At the foot of a chute, plugs must stop one at a time under a small air cylinder, which presses each down onto a track. This part stops the plug and holds the cylinder. Heights are from the track walls' top, lengths from the cylinder's axis, positive in the feed direction.

- Plugs are 12 long in the feed direction, 26 wide and 4.5 high. They arrive at height 1. The first must stop with its front at +5.8, then drop to height -5 and leave forward underneath.
- The chute ends at -7; its cover reaches height 8.5.
- A pusher slides under this part, its top at -0.9. Forward, it carries the first plug; as it goes back, the plug drops before it. Its lug stands higher than the track walls and runs along the track's front, 18.5 from the centreline.
- The cylinder has an M10 x 1 body thread 14 long. Its pad, 10.5 across and 8 high, has its top at height 14.5 when raised.
- The track is 18.3 wide in front of the centreline and 23.3 behind. It has M3 threads at -2 and +8, 18.3 behind. Its cover starts at +12.4.
- The cylinder pushes with 10 N; 200 a year.

One milled 6061 block can be stop, guide and cylinder mount together, which keeps the pad square over the plug. It is 22 long and 28.5 high. Its front face lies 17.8 from the centreline, which clears the pusher's lug by 0.7.

A pocket 27 wide, open toward the chute, ends in a wall at +5.8: that is the stop. A plug on the pusher stands from -0.9 to 3.6, so the wall meets 3.6 of its height. The wall is 6.2 thick and ends level with the track walls. A dropped plug reaches only 0.5 below that level and passes under it. The pocket is 14.5 high, exactly the raised pad's top, and above it 14 of solid metal takes the cylinder's whole thread. On the chute side the block is cut away to height 10, which clears the chute's cover by 1.5.

Two long M3 screws hold it at the rear, where the track has its threads. The cylinder's 10 N tries to tip it about its rear edge: 10 x 23.3 / 5 = 47 N, or 23 N a screw, which is little for M3.

The model, in build123d:

```python
"""Feed block."""

import itertools
from build123d import *

UP = (0, 0, 1)
DOWN = (0, 0, -1)
RIGHT = (1, 0, 0)
BACK = (0, 1, 0)
CUT = Mode.SUBTRACT
PITCH = {2: 0.4, 3: 0.5, 4: 0.7, 5: 0.8, 6: 1, 8: 1.25, 10: 1.5, 12: 1.75}
CLEAR = {3: 3.4, 4: 4.5, 5: 5.5, 6: 6.6, 8: 9, 10: 11, 12: 13.5}


def spots(*places):
    """Every combination of the given x, y and z values."""
    return list(itertools.product(*(p if isinstance(p, (tuple, list, range)) else (p,) for p in places)))


PLUG_W = 12
PLUG_T = 4.5
PLUG_LENGTH = 26
CHANNEL_W, CHANNEL_H = PLUG_LENGTH + 0.6, PLUG_T + 0.5
SOLDER_X = 119
TRACK_H = 25
TRACK_SIDES = (-CHANNEL_W / 2 - 5, CHANNEL_W / 2 + 10)
QUEUE = 3
QUEUE_X = SOLDER_X + PLUG_W / 2 - QUEUE * PLUG_W
STOP_WALL_X, DROP_PLAY, LIP_H = QUEUE_X - 1, 0.8, TRACK_H + 6
LIP_X, DROP_X = STOP_WALL_X - PLUG_W - DROP_PLAY, STOP_WALL_X - PLUG_W / 2 + 0.2
DROP_PAD_T = 8
DROP_PAD_H = LIP_H + CHANNEL_H + 0.5
PIN_CYLINDER_THREAD = 14
FEED_BLOCK_X, FEED_BLOCK_SCREWS = (-10, 12), spots((-2, 8), CHANNEL_W / 2 + 5)
FEED_BLOCK_H = DROP_PAD_H + DROP_PAD_T + PIN_CYLINDER_THREAD - TRACK_H - CHANNEL_H


def facing(at, way, across=None):
    """A place whose z points along way."""
    return Location(Plane(at, x_dir=across or (BACK if abs(Vector(way).X) > 0.9 else Vector(RIGHT) - Vector(way) * Vector(way).X), z_dir=way))


def level(points, z):
    return [(x, y, z) for x, y in points]


def block(x, y, z, mode=Mode.ADD):
    with Locations((sum(x) / 2, sum(y) / 2, sum(z) / 2)):
        Box(abs(x[1] - x[0]), abs(y[1] - y[0]), abs(z[1] - z[0]), mode=mode)


def boss(points, way, d, length, mode=Mode.ADD):
    with Locations(*[facing(p, way) for p in points]):
        Cylinder(d / 2, length, align=(Align.CENTER, Align.CENTER, Align.MIN), mode=mode)


def drill(points, into, d, depth):
    boss(points, into, d, depth, CUT)


def tap(points, into, m, depth, through=False):
    drill(points, into, m, depth)
    if not through:
        drill(points, into, m - PITCH[m], depth + 2 * PITCH[m])


def outline(corners):
    """A sketch through corners (u, v) or (u, v, radius)."""
    with BuildSketch() as sketch:
        Polygon(*[c[:2] for c in corners], align=None)
        for u, v, radius in [c for c in corners if len(c) > 2 and c[2]]:
            fillet(sketch.vertices().sort_by_distance((u, v, 0))[0], radius)
    return sketch.sketch


def prism(sketch, axis, span, mode=Mode.ADD):
    """Extrudes a sketch in (y, z), (x, z) or (x, y) along the remaining axis."""
    plane, start = {"x": (Plane.YZ, span[0]), "y": (Plane.XZ, -span[1]), "z": (Plane.XY, span[0])}[axis]
    extrude(plane.offset(start) * sketch, span[1] - span[0], dir=plane.z_dir, mode=mode)


sides, half, ceiling, over_chute = (TRACK_SIDES[0] + 0.5, TRACK_SIDES[1]), CHANNEL_W / 2 + 0.2, FEED_BLOCK_H - PIN_CYLINDER_THREAD, 10
with BuildPart() as body:
    block(FEED_BLOCK_X, sides, (0, FEED_BLOCK_H))
    block((FEED_BLOCK_X[0], LIP_X + 0.5 - DROP_X), sides, (0, over_chute), CUT)
    prism(outline([(-half, 0), (half, 0), (half, ceiling, 3), (-half, ceiling, 3)]), "x", (FEED_BLOCK_X[0], STOP_WALL_X - DROP_X), CUT)
    tap([(0, 0, FEED_BLOCK_H)], DOWN, 10, PIN_CYLINDER_THREAD, through=True)
    drill(level(FEED_BLOCK_SCREWS, 0), UP, CLEAR[3], FEED_BLOCK_H)

result = body.part
```
